This pin carries the front of a tilting wok, 22 kg with its food, and turns through 135° at 30°/s; the drive is at the rear, so the pin bears about 120 N and no torque. Measured inward along the tilt axis from the middle of its bearing, it is held in an 8 mm stainless carrying plate between 17.5 and 25.5 mm and in the wok's thin curved stainless wall at about 37 mm, with 25 mm of room inside the wall. The bearing is a self-aligning plain one, 15 mm bore and 12 mm wide, in a pocket that ends 7 mm beyond its middle. Heat lengthens the wok by about 1 mm, the rear shaft fixes the axis, and 200 pins are needed a year.

The pin has to be held in two thin parts and still run true with a shaft at the far side of the wok.

I use 20 mm bright bar in 304, which welds to the stainless wok and needs no turning on its body. Welding pulls it out of line, so the journal is milled only afterwards, in line with the rear shaft.

The journal is 14.96 mm in the 15 mm bore and 13.5 mm long. Its shoulder stays 2 mm from the bearing's ball and its end 1.5 mm from the pocket's bottom, so the wok can grow by 1 mm without jamming.

Strength is no issue. At the shoulder, 120 N × 8 mm on a 15 mm section gives 3 MPa. The 20 mm body is there for weld length and for stock around the journal, which may end up slightly off the bar's centre. The pin is 59 mm long and reaches about 17 mm inside the wall.

CAD program (CadQuery, mm):

```python
"""Front trunnion. z = 0 is its inner end. The journal is cut after welding, in line with the rear trunnion, and floats in its bearing"""

import cadquery as cq

LEAD_IN = 0.5
SLIP = 0.04
WOK_Y = -105
PIN_D = 20
TRUNNION_IN = 184
BUSH_SEAT = 10
SWIVEL = (15, 26, 12, 9)
JOURNAL_LONG = 13.5
BRACKET_Y = -337

PIN_LONG = WOK_Y - BRACKET_Y + BUSH_SEAT + 1 - TRUNNION_IN

journal, shoulder = (SWIVEL[0] - SLIP) / 2, PIN_LONG - JOURNAL_LONG
pin = (
    cq.Workplane("XY")
    .circle(PIN_D / 2)
    .extrude(shoulder)
    .faces("<Z")
    .chamfer(LEAD_IN)
    .faces(">Z")
    .workplane()
    .circle(journal)
    .extrude(JOURNAL_LONG)
    .faces(">Z")
    .chamfer(LEAD_IN)
)

result = pin
```
